The last loose gear in a toy robot's foot drive takes the highest load of those that turn on pins. It gears down 2.8:1 from one acetal gear and drives another.

Heights run along its pin, from the lower pin boss.

1. The driver is a pinion of 10 teeth, module 0.5, shifted +0.3, 9.5 mm away, reaching up to 2.35.
2. The driven wheel has 28 teeth, shifted −0.3, 9.5 mm away on the other side, from 2.55 to 5.95.
3. Below that wheel its hub, Ø4.1, runs beside this gear.
4. The pin is Ø2 and fixed. The upper boss is at 6.3.
5. If a road wheel jams, the driven wheel's axle sees 0.13 N m for a second before the motor is cut.
6. Greased, in a closed case; 200,000 a year.

At a jam the driven wheel, 7 mm in pitch radius, asks 130 / 7 = 18.6 N of this gear's small end. Across the mate's 3.4 mm face that is roughly 36 MPa at the tooth root, for one second. PA6 bears that, and it runs against acetal on both sides, which wears less than a like pair.

I mould wheel and pinion as one cluster, since a pressed joint would have to pass the same torque. The wheel has 28 teeth and is 2 wide. It is shifted −0.3 to suit its driver, which also brings its tips to 7.33 mm, just inside the hub beside it at 7.45.

The pinion has 10 teeth, shifted +0.3 so that undercut stays harmless: +0.24 is the least in practice, and +0.41 would rule it out. It is 4 long and laps its mate by 0.2 or more at each end, so end play costs hardly any tooth width. Sharp corners at the root would at least double the 36 MPa on the spot, and nylon takes that badly. So its teeth and the wheel's meet the root in a radius of 0.15 mm. The stress still peaks there at about 1.6 times the 36 MPa, or 58 MPa, but only at the surface, where nylon gives a little before it cracks. The radii rise 0.14 mm at most, and the tips of both mates stay 0.15 mm off the root, so they clear them.

The cluster is 6.0 long in 6.3 of room. Its Ø2.12 bore turns freely on the pin, with small lead-ins at both ends.

The part in CadQuery (millimetres):

```python
"""Third gear. Z = 0 is the wheel's lower face, 0.15 above the lower pin boss when the end play is shared equally."""

import math
import cadquery as cq

MODULE, SHIFT, BACKLASH, PRESSURE = 0.5, 0.3, 0.1, 20
ROOT_R = 0.15  # where each flank meets the root; it ends just below the tips of the mate
PINION_TEETH = 10
THIRD_TEETH = 28
GEAR_W, OUTPUT_W, GEAR_GAP, PINION_LAP = 2, 3.4, 0.4, 0.2
PIN_BORE_D = 2.12


def polar(r, degrees):
    return r * math.cos(math.radians(degrees)), r * math.sin(math.radians(degrees))


def half_tooth(teeth, shift, radius):
    """Half the angle that an involute tooth takes at that radius, in degrees."""
    pitch, pressure = MODULE * teeth / 2, math.radians(PRESSURE)
    involute = lambda a: math.tan(a) - a
    thick = MODULE * (math.pi / 2 + 2 * shift * math.tan(pressure)) - BACKLASH / 2
    return math.degrees(thick / (2 * pitch) + involute(pressure) - involute(math.acos(min(pitch * math.cos(pressure) / radius, 1))))


def toothed_wheel(teeth, shift, z0, z1):
    pitch = MODULE * teeth / 2
    root, tip, base = pitch - MODULE * (1.25 - shift), pitch + MODULE * (0.95 + shift), pitch * math.cos(math.radians(PRESSURE))
    radii = [base, (base + tip) / 2, tip]
    wheel = cq.Workplane("XY", origin=(0, 0, z0)).moveTo(*polar(root, -half_tooth(teeth, shift, root)))
    for middle in (360 * k / teeth for k in range(teeth)):
        rising, falling = [[polar(r, middle + s * half_tooth(teeth, shift, r)) for r in radii] for s in (-1, 1)]
        wheel = (
            wheel.lineTo(*rising[0])
            .threePointArc(rising[1], rising[2])
            .lineTo(*falling[2])
            .threePointArc(falling[1], falling[0])
            .lineTo(*polar(root, middle + half_tooth(teeth, shift, root)))
            .lineTo(*polar(root, middle + 360 / teeth - half_tooth(teeth, shift, root)))
        )
    return (
        wheel.close()
        .extrude(z1 - z0)
        .edges("|Z")
        .filter(lambda e: math.hypot(e.Center().x, e.Center().y) < (root + base) / 2)
        .fillet(ROOT_R)
    )


def axle_bore(d, z0, z1):
    r = d / 2
    return (
        cq.Workplane("XZ")
        .polyline([(0, z0), (r + 0.2, z0), (r, z0 + 0.3), (r, z1 - 0.3), (r + 0.2, z1), (0, z1)])
        .close()
        .revolve(360, (0, 0), (0, 1))
    )


length = GEAR_W + GEAR_GAP + OUTPUT_W + PINION_LAP
gear = (
    toothed_wheel(THIRD_TEETH, -SHIFT, 0, GEAR_W)
    .union(toothed_wheel(PINION_TEETH, SHIFT, GEAR_W, length))
    .cut(axle_bore(PIN_BORE_D, 0, length))
)

result = gear
```
